A robot link bolts against this part, which is the output face of a joint. Behind it, the part holds the preload on the shaft's front bearing. The output face is the datum; sizes in mm.

- Link: pilot 17; six M4 screws from 0° and three 3 mm dowels from 90°, on a 27 circle. All pass through into the shaft.
- Shaft end: 2.5 behind the datum, 35 across, bore 20. It has three M2.5 threads on the same circle, from 30°.
- Bearing inner ring: bore 35, face 1.5 behind the datum. A shim of 35.1 × 38.5, nominally 0.3 thick, lies on it. The bearing's seal begins at 38.9 and must not be touched.
- Axial force on the shim: 230 N of preload, plus 225 N when the link pushes inward.
- Nothing may stand proud of the output face.
- Outdoor use, splashing water.
- Needed: 1,000 a year.

The part must lie flat on the shaft and press on the bearing at a set distance. Turning cuts both faces in one setting. The material is 7075-T6, anodised.

The body is 2.5 mm thick and rests on the shaft's end. Only a rim of 38.5 mm, 1.2 mm thick, reaches the shim, and it ends before the seal. The shim sets the preload, not the screws' tightness. With 455 N on the rim, the bending stress at its root is about 16 MPa.

A step of 34.92 mm enters the bearing's bore, and a 19.96 mm spigot centres the plate in the shaft.

All twelve holes share the 27 mm circle at 30° steps, 7 mm apart. The M2.5 heads are sunk flush and leave 1.9 mm to the M4 clearance holes. The dowel holes are 3.2 mm, so the dowels locate in the shaft and not here.

The part in build123d (millimetres):

```python
"""Clamp plate. The output face. It lies flat on the end of the shaft (the carrier), and only its rim reaches the shim on the front bearing."""

import math
from build123d import *

edge = 0.2
lead_in = 0.3
slip = 0.04
m2 = 2
m25 = 2.5
m4 = 4
clearance = {m2: 2.2, m25: 2.7, m4: 4.5}
sunk_head = 5.6
front_bearing = (35, 47, 7)  # 6807-2RS C3, static rating 4.1 kN
preload_shim = (35.1, 38.5, 0.3)  # picked by measure from 0.1 to 0.9, to press the shaft's two bearings 0.02 together: about 230 N
output_circle, output_pilot, dowel_d = 27, 17, 3
output_angles = [60 * k for k in range(6)]
clamp_angles, dowel_angles = [30, 150, 270], [90, 210, 330]
clamp_thick, clamp_rim, clamp_spigot = 2.5, 1.2, 1.5
carrier_bore = 20


def polar(r, angle):
    return r * math.cos(math.radians(angle)), r * math.sin(math.radians(angle))


def circle_of(d, angles):
    return [polar(d / 2, a) for a in angles]


def half_section(corners):
    """Half of a turned piece, from corners (diameter, z). A third number chamfers a corner, or rounds it if negative."""
    with BuildSketch(Plane.XZ) as section:
        Polygon(*[(c[0] / 2, c[1]) for c in corners], align=None)
        for d, z, size in (c for c in corners if len(c) == 3):
            corner = section.vertices().sort_by_distance((d / 2, z, 0))[0]
            if size > 0:
                chamfer(corner, size)
            else:
                fillet(corner, -size)
    return section.sketch


clamp_step_d = front_bearing[0] - 2 * slip
clamp_outside = [
    (carrier_bore - slip, clamp_thick + clamp_spigot, lead_in), (carrier_bore - slip, clamp_thick), (clamp_step_d, clamp_thick, lead_in),
    (clamp_step_d, clamp_rim), (preload_shim[1], clamp_rim, edge), (preload_shim[1], 0, lead_in)]

section = half_section([*clamp_outside, (output_pilot, 0, lead_in), (output_pilot, clamp_thick + clamp_spigot, edge)])
with BuildPart() as plate:
    revolve(section, Axis.Z)
    with Locations(*circle_of(output_circle, output_angles)):
        Hole(clearance[m4] / 2)
    with Locations(*circle_of(output_circle, dowel_angles)):
        Hole((dowel_d + 0.2) / 2)
    for x, y in circle_of(output_circle, clamp_angles):
        with Locations(Plane(origin=(x, y, 0), z_dir=(0, 0, -1))):
            CounterSinkHole(clearance[m25] / 2, sunk_head / 2, clamp_thick, 90)

result = plate.part
```
